Two sheet-metal boxes hang on the column of a glazing robot, one on each side, and each needs a floor that lets its hoses and cables out. A box measures 273 mm from front to rear and 164 mm out from the column, over walls of 3 mm sheet.

The lines come down between 65 and 175 mm behind the front wall, and between 50 and 120 mm out from the column. There are about twenty in the fuller box, and the thickest in either is a 13 mm hose. They shake as the machine drives and must not chafe. The same floor should serve both sides. With two on each machine, 400 are made a year, for use in dust and some rain.

Nothing stands on the floor, so it is 3 mm DC01 like the walls, which makes an even weld along the outside corners. It is laser-cut to the box's full outline of 273 x 164 mm, with 6 mm corners, then welded on and powder-coated with the box.

One opening of 134 x 104 mm takes all the lines. Separate holes would need a grommet each and would have to be threaded one by one. The opening sits 20 mm forward of the middle, over the band where the lines come down. Across the box it is central, so the same piece fits left and right. Its 17 mm corners let a rubber edge trim follow the cut edge, which keeps the lines off bare steel.

The trim leaves 130 x 100 mm open, and the lines fill less than a tenth of that, so dust and splashes would come in from below. In the box that holds the electrics, a slit block of closed-cell EPDM foam, 136 x 106 x 30 mm, therefore fills the opening. It is slipped round the lines once they are laid, and is squeezed by 6 mm each way, which holds it and presses the slits shut. The other box stays open below: its lid has open slots for the valve's levers, so a block would keep little out and would stop rain from running off.

CAD program (build123d, mm):

```python
"""Box floor. The origin is the middle of its underside; x runs to the rear, and y across the box."""

import math
from collections import namedtuple
from build123d import *

BOX_L = 273
BOX_D = 164
BOX_T = 3
BOX_DUCT, BOX_DUCT_X = (134, 104, 17), -20  # the edge trim and the foam block are cut to suit
Z = Vector(0, 0, 1)
Eye = namedtuple("Eye", "x y r")


def polar(r, degrees, centre=(0, 0)):
    return centre[0] + r * math.cos(math.radians(degrees)), centre[1] + r * math.sin(math.radians(degrees))


def bearing_of(a, b):
    return math.degrees(math.atan2(b[1] - a[1], b[0] - a[0]))


def outline(*corners):
    """A face from its corners, anticlockwise: (x, y), (x, y, corner radius), or an Eye that the outline wraps round."""
    runs = []
    for a, b in zip(corners, corners[1:] + corners[:1]):
        ra, rb = (c.r if isinstance(c, Eye) else 0 for c in (a, b))
        normal = bearing_of(a, b) - math.degrees(math.acos((ra - rb) / math.dist(a[:2], b[:2])))
        runs.append([Vector(*polar(ra, normal, a)), Vector(*polar(rb, normal, b))])
    ways = [(b - a).normalized() for a, b in runs]
    arcs = []
    for k, corner in enumerate(corners):
        if len(corner) == 3 and corner[2]:
            if not isinstance(corner, Eye):
                cut = corner[2] * math.tan(math.radians(ways[k - 1].get_angle(ways[k])) / 2)
                runs[k - 1][1] -= ways[k - 1] * cut
                runs[k][0] += ways[k] * cut
            arcs.append(k)
    edges = [Edge.make_line(a, b) for a, b in runs] + [Edge.make_tangent_arc(runs[k - 1][1], ways[k - 1], runs[k][0]) for k in arcs]
    return Face(Wire.combine(edges)[0])


def block(size, place=(0, 0, 0), r=0, mode=Mode.ADD):
    """A block that stands on a place, with upright corners of radius r."""
    face = outline(*[(i * size[0] / 2, k * size[1] / 2, r) for i, k in ((-1, -1), (1, -1), (1, 1), (-1, 1))])
    with Locations(place):
        add(Solid.extrude(face, Z * size[2]), mode=mode)


def box_end():
    block((BOX_L, BOX_D, BOX_T), r=2 * BOX_T)


with BuildPart() as floor:
    box_end()
    block((*BOX_DUCT[:2], BOX_T), (BOX_DUCT_X, 0, 0), BOX_DUCT[2], Mode.SUBTRACT)

result = floor.part
```
